Clippings leave our mower deck through its open rear, 660 mm wide. We need something across it that lets grass out and holds stones back; the blade tips run at 96 m/s, 140 mm further in.

It hangs on the rear face of a steel strip, 660 mm wide and 38 mm high. With the strip's lower edge as datum, seven M6 bolts with 18 mm washers sit 26 mm up, at 102 mm pitch, centred. The blades cut 49 mm below the datum. At the lowest setting the ground is 69 mm below it, and the machine backs over bumps and stumps, so whatever hangs there has to give way and come back. Sun, wet grass, mud. One per machine, 300 a year, plus spares, because it will wear.

It has to bend over a stump and still stop a stone, so I use 4 mm rubber belting, whose own spring closes it again after each push.

The sheet is 660 × 104 mm. It covers the strip and hangs 66 mm below it: 17 mm lower than the blades' plane, and 3 mm off the ground at the lowest cut. Stones thrown level therefore meet rubber.

Six slits, 2 mm wide, run from the lower edge up to the strip's edge and make seven flaps. Clippings or a stump lift one or two of them while the others stay shut. The slits lie midway between bolts, so every flap hangs from its own bolt. The middle flaps are 100 mm wide and the outer two 74 mm. Slits that ended lower would leave a stiff band across the opening.

Outline, slits and 6.6 mm holes are cut in one stroke of a steel-rule die, which also serves for the spares. How well it holds stones has to be shown in the thrown-object test.

The part in CadQuery (millimetres):

```python
"""Curtain, flat: x across the machine, y up, z rearward from the strip's rear face. The strip's lower edge, the brief's datum, lies at y = 148."""

import cadquery as cq

CLEAR = {3: 3.4, 4: 4.5, 5: 5.5, 6: 6.6, 8: 9, 10: 11, 12: 13}  # clearance holes
DECK_TAIL = 330
SKIRT_T = 4
SKIRT_BOTTOM = 82
SKIRT_SLIT = (2, 82)
TAIL_Z, CURTAIN_BOLTS, CURTAIN_PITCH, CURTAIN_BOLT_Z = (148, 186), 7, 102, 174  # a strip across the tail carries its rubber curtain
CURTAIN_YS = [(k - (CURTAIN_BOLTS - 1) / 2) * CURTAIN_PITCH for k in range(CURTAIN_BOLTS)]

CURTAIN_SLITS = [y + CURTAIN_PITCH / 2 for y in CURTAIN_YS[:-1]]
low = SKIRT_BOTTOM
t = SKIRT_T
slits = CURTAIN_SLITS

holes = (
    cq.Workplane("XY")
    .pushPoints([(y, CURTAIN_BOLT_Z) for y in CURTAIN_YS])
    .circle(CLEAR[6] / 2)
    .extrude(t)
)
slots = (
    cq.Workplane("XY")
    .pushPoints([(y, low) for y in slits])
    .rect(SKIRT_SLIT[0], 2 * (TAIL_Z[0] - low))
    .extrude(t)
)
strip = (
    cq.Workplane("XY", origin=(0, low, 0))
    .box(2 * DECK_TAIL, TAIL_Z[1] - low, t, centered=(True, False, False))
    .cut(holes)
    .cut(slots)
)

result = strip
```
